An emergency stop button has to sit on top of a tubular arm link, where the operator's hand finds it. The link is 50.8 mm wide with corners of 9.5 mm radius and 4.76 mm walls, and has a 25 mm hole for the button's body on its centreline. The button has an M16 × 1.5 neck, 10 mm of thread and a 22 mm head, and is held from behind by a nut 19 mm across flats and 4 mm high. The button is fitted to this part before the two go onto the link. A slap of the hand is taken as 200 N. Gloves, sweat and cleaning agents touch the part daily. Sixty a year are needed.

The nut is wider than the button's neck but fits through the link's 25 mm hole. A separate plate can therefore carry the finished button, with the nut inside that hole.

I use 1.9 mm stainless 304, because bare steel would rust and paint would wear under gloves. It is laser cut and tumbled to take off the sharp edges. But an emergency stop needs a yellow ground behind its red head (ISO 13850), and bare stainless gives none. So I slip a separate ring of yellow plastic onto the button's neck before it goes through the plate, and the nut clamps it under the head: 36 mm across, 1 mm thick, with a 16.2 mm hole. It is coloured right through, so wear does not bare it, and plate, ring and nut together take 6.9 mm of the thread. The neck's 10 mm of thread covers all three easily. Over the 25 mm hole the sheet spans so little that a 200 N slap does not matter.

The plate is 112 × 38 mm with 4 mm corners. The button's 16.2 mm hole is 25 mm off its middle. Two M4 screws, 100 mm apart, hold it on top of the tube, well clear of the 25 mm hole. The tube's flat is only 31.8 mm wide, so each long edge of the plate stands 3.1 mm out over the rounding, with a gap of up to 0.5 mm beneath. The 25 mm hole lies within the flat, which leaves 3.4 mm on each side of it, so under a slap the sheet still rests on the tube all round the hole.

CAD program (OpenSCAD, mm):

```openscad
// Button plate.

$fn = 96;

T_SHEET = 1.9;
CLEAR_M4 = 4.5;
PANEL_HOLE = 16.2;  // a separate yellow ring, 36 x 1, lies over it under the button's head
BUTTON_PLATE = [112, 38];
BUTTON_PLATE_X = -250;
BUTTON_SCREWS = [-50, 50];
STOP_BUTTON_X = -275;
CORNER_R = 4;

module rounded_rectangle(size, r) {
    offset(r = r)
        square([size[0] - 2 * r, size[1] - 2 * r], center = true);
}

module plate() {
    linear_extrude(height = T_SHEET)
        difference() {
            rounded_rectangle(BUTTON_PLATE, CORNER_R);
            for (x = BUTTON_SCREWS)
                translate([x, 0])
                    circle(d = CLEAR_M4);
            translate([STOP_BUTTON_X - BUTTON_PLATE_X, 0])
                circle(d = PANEL_HOLE);
        }
}

plate();
```
